A 9 kg battery slides in and out of a cart's rear, by hand, often with grit on it. It needs a pair of low-friction tracks on its metal tray.

Take the front fixing thread as datum, with distances running rearward.
- Fixing threads: M5 at 0 and at 302.5 mm, entered from above.
- The battery is 140 mm wide and 300 long. Pushed home, its front is at -20 mm, against a stop.
- The rear panel's inner face is at 312.5 mm. The battery enters there and should be carried from the first moment. The sill of the opening is 4 mm above the tray floor.
- Each track is centred 55 mm from the tray's centreline. The tray floor is flat out to 69 mm.
- Nothing may catch the battery's underside.
- 40 a year, no tooling money.

HDPE slides well without grease, which would hold the grit. It comes as flat strip, so the piece is only sawn, drilled and countersunk, with one short slot to mill.

The strip is 25 x 5 mm. At 55 mm from the centreline its outer edge reaches 67.5, short of the tray's bend at 69, and it runs under the battery's edge where support is steadiest. The length is 326.5 mm: from 15 mm ahead of the front screw to 1 mm short of the rear panel.

The 5 mm thickness carries the battery 1 mm above the sill and gives the screws their depth. The countersink is opened to 11.6 mm, so an M5 head sits 0.2 mm below the surface with about 2 mm of plastic under the cone.

The front hole is a slot, which gives the strip room to grow. HDPE lengthens by about 0.15 mm per metre and kelvin, the aluminium tray by 0.023, so at 30 K above the temperature of assembly two round holes would leave about 1.2 mm too much strip between the two heads. With the battery out it could bow up by about 10 mm and catch the battery on its way in. The slot is 5.5 mm wide and 9.5 mm long, milled along the strip, with its countersink lengthened by the same 4 mm. That leaves 2 mm each way, for heat and for frost. The front screw is set only just snug, with thread locker, so that the strip can slide under it.

The part in FreeCAD (millimetres):

```python
"""Battery runner.

y runs rearward, and the front screw, the brief's datum, is at y = 10. The underside is at z = 0.
"""

import FreeCAD as App
import Part
from FreeCAD import Vector

BODY_L = 650
SHEET = 2.5
BODY_Y = BODY_L / 2
WALL_Y = BODY_Y - SHEET
BAR = 20
BAR_Y = (-WALL_Y + BAR / 2, -30, WALL_Y - BAR / 2)
RUNNER_W, RUNNER_T, RUNNER_Y, RUNNER_SCREWS, RUNNER_SINK = 25, 5, (-5, WALL_Y - 1), (10, BAR_Y[2]), 0.2
RUNNER_SLIDE = 4  # the front hole is longer by this, as HDPE grows more than the tray
CLEAR = {3: 3.4, 4: 4.5, 5: 5.5, 6: 6.6, 8: 9, 10: 11}
COUNTERSUNK = {5: (11.2, 3), 6: (13.4, 4)}  # ISO 10642: head, key


def countersink(spot, d, rim, top):
    """A cone of 90 degrees that goes down from the height top, from the diameter rim to the hole d."""
    depth = (rim - d) / 2
    return Part.makeCone(d / 2, rim / 2, depth, Vector(spot[0], spot[1], top - depth))


def sunk_slot(spot, d, rim, t, slide):
    """A countersunk hole through a plate of thickness t, drawn out along y by the length slide."""
    x, y = spot
    y0, y1 = y - slide / 2, y + slide / 2
    sections = []
    for z, w in ((0, d), (t - (rim - d) / 2, d), (t, rim)):
        r = w / 2
        a, b = Vector(x + r, y0, z), Vector(x + r, y1, z)
        c, e = Vector(x - r, y1, z), Vector(x - r, y0, z)
        sections.append(Part.Wire([
            Part.LineSegment(a, b).toShape(),
            Part.Arc(b, Vector(x, y1 + r, z), c).toShape(),
            Part.LineSegment(c, e).toShape(),
            Part.Arc(e, Vector(x, y0 - r, z), a).toShape(),
        ]))
    return Part.makeLoft(sections, True, True)


front, rear = [(0, y) for y in RUNNER_SCREWS]
rim = COUNTERSUNK[5][0] + 2 * RUNNER_SINK
part = Part.makeBox(RUNNER_W, RUNNER_Y[1] - RUNNER_Y[0], RUNNER_T, Vector(-RUNNER_W / 2, RUNNER_Y[0], 0))
part = part.cut(Part.makeCylinder(CLEAR[5] / 2, RUNNER_T, Vector(rear[0], rear[1], 0)))
part = part.cut(countersink(rear, CLEAR[5], rim, RUNNER_T))
part = part.cut(sunk_slot(front, CLEAR[5], rim, RUNNER_T, RUNNER_SLIDE))  # its screw is set only just snug

result = part.removeSplitter()
Part.show(result)
```
